Please design one half of a split axle for a prosthetic knee. It carries turning moment from the thigh's aluminium fork into a hardened steel rotor, and any play would be felt at every step.

All distances run outward along the axis from the knee's mid-plane:
- The rotor has a through bore, a hexagon 15 mm across flats with corners rounded to 1.5 mm. Its end face is at 26.4 mm.
- The fork's cheek starts at 26.55 mm with a hexagonal hole 22 mm across flats, in line with the first. It ends at 32 mm on a flat seat, 29 mm in diameter.
- A cover closes the space at 33.3 mm.
- The opposite half stops 12.4 mm short of the mid-plane and has an M6 thread on its axis.

In an overload this half sees 74 N m. Sweat gets in. We build 400 a year.

Play is the enemy here, so both hexagons are press fits: 15.015 mm across flats in the rotor and 22.03 mm in the cheek.

The small hexagon is 14 mm long, of which 12.5 mm bears at full width, between the lead-in and a groove at the step. If pressure rises linearly from the middle of each flat to its edge, 74 N m gives 74,000 / (2 × 12.5 × 3.3²) = 270 MPa. That asks for hard steel, and sweat asks for stainless, so it is 420: turned, milled on the flats, hardened and ground.

The small hexagon's corners are turned to 16.4 mm diameter, clear of the rotor's rounded ones, so only the flats bear. Its end and the start of the large hexagon taper, to lead into their holes. The step between them meets the rotor's end face.

Each hexagon ends at an inner corner, the small one at this step and the large one under the head. In a plain corner a grinding wheel leaves a radius, which would catch on the edge of the hole and keep this half off its seats. So each corner has a turned groove with a rounded floor, 0.5 mm wide and 0.2 mm deeper than the flats: 14.6 mm in diameter at the step, 21.6 mm under the head. The one at the step costs the small hexagon 0.5 mm of bearing length, and hardened 420 takes the 270 MPa that follows.

A 27 mm head, 1.2 mm thick, lies on the cheek's seat and ends at 33.2 mm, just under the cover. A 6.6 mm hole with a 90° countersink takes a flush M6 screw, which draws the two halves together.

The model, in FreeCAD:

```python
"""Knee axle."""

import math
import FreeCAD as App
import Part
from FreeCAD import Vector

FORK_Y = 26.55
AXLE_AF, AXLE_IN, CHEEK_AF, AXLE_TIGHT, CHEEK_TIGHT = 15, 14, 22, 0.015, 0.03  # each half of the axle is pressed into the rotor and into its cheek, hexagon in hexagon
AXLE_CORNER_R = 8.2
GROOVE_W, GROOVE_DEPTH, GROOVE_R = 0.5, 0.2, 0.3  # the grinding wheel runs out in a groove at the end of each hexagon
AXLE_HEAD_D = 27
AXLE_HEAD_T = 1.2
AXLE_SEAT_Y = 32


def half_section(points):
    """The face (radius, z) that a round piece is revolved from; a point with a third number ends an arc of that radius."""
    corners = [Vector(p[0], 0, p[1]) for p in points]
    edges = []
    for a, b, p in zip(corners[-1:] + corners, corners, points):
        if len(p) == 2:
            edges.append(Part.makeLine(a, b))
        else:
            sag = p[2] - math.copysign(math.sqrt(p[2] ** 2 - (b - a).Length ** 2 / 4), p[2])
            middle = (a + b) * 0.5 + Vector((b - a).z, 0, -(b - a).x).normalize() * sag
            edges.append(Part.Arc(a, middle, b).toShape())
    return Part.Face(Part.Wire(edges))


def wheel_groove(r, across, z):
    """Corners of the groove that ends a hexagon at z, cut in from radius r; its rounded floor lies below the flats."""
    edge = across / 2 - GROOVE_DEPTH + GROOVE_R - math.sqrt(GROOVE_R**2 - GROOVE_W**2 / 4)
    return [(r, z - GROOVE_W), (edge, z - GROOVE_W), (edge, z, -GROOVE_R)]


ROTOR_Y = FORK_Y - 0.15
AXLE_END, AXLE_Y = ROTOR_Y - AXLE_IN, AXLE_SEAT_Y + AXLE_HEAD_T
AXLE_HEXAGONS = [(AXLE_AF + AXLE_TIGHT, AXLE_END, ROTOR_Y), (CHEEK_AF + CHEEK_TIGHT, ROTOR_Y, AXLE_SEAT_Y)]
AXLE_BLANK = [(0, AXLE_END), (7.2, AXLE_END), (AXLE_CORNER_R, AXLE_END + 1), *wheel_groove(AXLE_CORNER_R, AXLE_AF, ROTOR_Y), (10.8, ROTOR_Y), (13, ROTOR_Y + 0.8), *wheel_groove(13, CHEEK_AF, AXLE_SEAT_Y), (AXLE_HEAD_D / 2, AXLE_SEAT_Y), (AXLE_HEAD_D / 2, AXLE_Y), (0, AXLE_Y)]
AXLE_HOLE, SINK_D = 6.6, 13.44  # for an M6 screw to ISO 10642


def half_axle():
    axle = Part.makeCylinder(AXLE_HEAD_D, AXLE_HEAD_T, Vector(0, 0, AXLE_SEAT_Y))
    for across, low, high in AXLE_HEXAGONS:
        r = across / 2 / math.cos(math.radians(30))
        corners = [Vector(r * math.cos(math.radians(60 * i)), r * math.sin(math.radians(60 * i)), low) for i in range(6)]
        hexagon = Part.Face(Part.makePolygon(corners + corners[:1]))
        axle = axle.fuse(hexagon.extrude(Vector(0, 0, high - low)))
    blank = half_section(AXLE_BLANK).revolve(Vector(0, 0, 0), Vector(0, 0, 1), 360)
    return axle.common(blank).removeSplitter()


hole = Part.makeCylinder(AXLE_HOLE / 2, AXLE_Y)
sink = Part.makeCone(SINK_D / 2, 0, SINK_D / 2, Vector(0, 0, AXLE_Y), Vector(0, 0, -1))  # 90 degrees
axle = half_axle().cut(hole).cut(sink).removeSplitter()

result = axle
Part.show(result)
```
